A glass-lifting trolley raises its boom with one actuator, whose foot clevis needs a seat on the chassis. The seat rests on two parallel deck tubes, each 40 mm wide, with their centres 65 mm either side of the middle. On top it takes two upright 10 mm plates, 50 mm wide along the machine, with inner faces 42 mm apart; their feet are 40 mm above the deck tubes, and the actuator's pin is 75 mm above their feet. The actuator pushes down with up to 34 kN, its top leaning as much as 15 degrees forward. The trolley works on wet sites, and 100 seats are needed a year.

The seat has to carry two loads of 17 kN outward to the deck tubes. I use 40 x 60 x 5 tube in S355, laid on its wide side. Its 40 mm height sets the clevis at the right level, so a square saw cut is the only work.

Each load acts 26 mm from the middle and its support is at 65 mm, so the bending moment is 17 kN x 39 mm = 660 N m. The section has about 9,700 mm3, which gives 68 MPa.

At a lean of 15 degrees the actuator also pushes each plate backward with 4.4 kN, 75 mm above the seat. This bends the tube sideways, for about 14 MPa more, and moves each load 20 mm back, so the rear side wall takes about 14 kN of it. Over 40 x 5 mm that is 71 MPa in shear. S355 yields at 355 MPa, and at about 205 MPa in shear, so the tube holds.

The clevis plates are as wide as the space between the tube's side walls, so their edges press down beside those walls and not only on the middle of the top.

The length is 190 mm. The deck tubes span 170 mm over their outer faces, which leaves 10 mm at each end for a weld. The open ends take caps against water. Powder coat goes on with the chassis.

CAD program (build123d, mm):

```python
"""Foot block, drawn standing on its left end: on the machine z points right, x up and y backward."""

import math
from build123d import *

FRONT = (1, 0, 0)
LEFT = (0, 1, 0)
UP = (0, 0, 1)
ON_BASE = (Align.CENTER, Align.CENTER, Align.MIN)
G18, G14 = 9.73, 13.16  # major diameters of the pipe threads G1/8 and G1/4 (ISO 228)
TAP_DRILL = {3: 2.5, 4: 3.3, 5: 4.2, 6: 5, 8: 6.8, 10: 8.5, 16: 14, 20: 18.5, 24: 22, G18: 8.8, G14: 11.8}


def sin(angle):
    return math.sin(math.radians(angle))


def cos(angle):
    return math.cos(math.radians(angle))


def tan(angle):
    return math.tan(math.radians(angle))


def at(x, y, z, axis=UP, across=None):
    """A place whose Z lies along axis, and its X along across."""
    return Location(Plane((x, y, z), x_dir=across or (FRONT if abs(tuple(axis)[0]) < 0.5 else LEFT), z_dir=axis))


RAIL = (40, 60, 5)
INNER_CORNER = 2
FOOT_BLOCK_LENGTH = 190


def drill(holes):
    """Cuts the holes in the part that is being built."""
    for h in holes:
        with Locations(at(*h["at"], h["along"])):
            Cylinder(h["d"] / 2, h["depth"], align=ON_BASE, mode=Mode.SUBTRACT)
            if h["drilled"]:
                core = (TAP_DRILL[h["d"]] if h["kind"] == "tapped" else h["d"]) / 2
                Cylinder(core, h["drilled"], align=ON_BASE, mode=Mode.SUBTRACT)
                with Locations((0, 0, h["drilled"])):
                    Cone(core, 0, core / tan(59), align=ON_BASE, mode=Mode.SUBTRACT)


section = RAIL
length = FOOT_BLOCK_LENGTH
holes = ()
mitres = (0, 0)

width, height, wall = section
with BuildPart() as part:
    with BuildSketch(Plane.XY.offset(-2 * width)):
        RectangleRounded(width, height, wall + INNER_CORNER)
        RectangleRounded(width - 2 * wall, height - 2 * wall, INNER_CORNER, mode=Mode.SUBTRACT)
    extrude(amount=length + 4 * width)
    for z, mitre, keep in zip((0, length), mitres, (Keep.TOP, Keep.BOTTOM)):
        split(bisect_by=Plane((0, 0, z), z_dir=(-sin(mitre), 0, cos(mitre))), keep=keep)
    drill(holes)

result = part.part
```
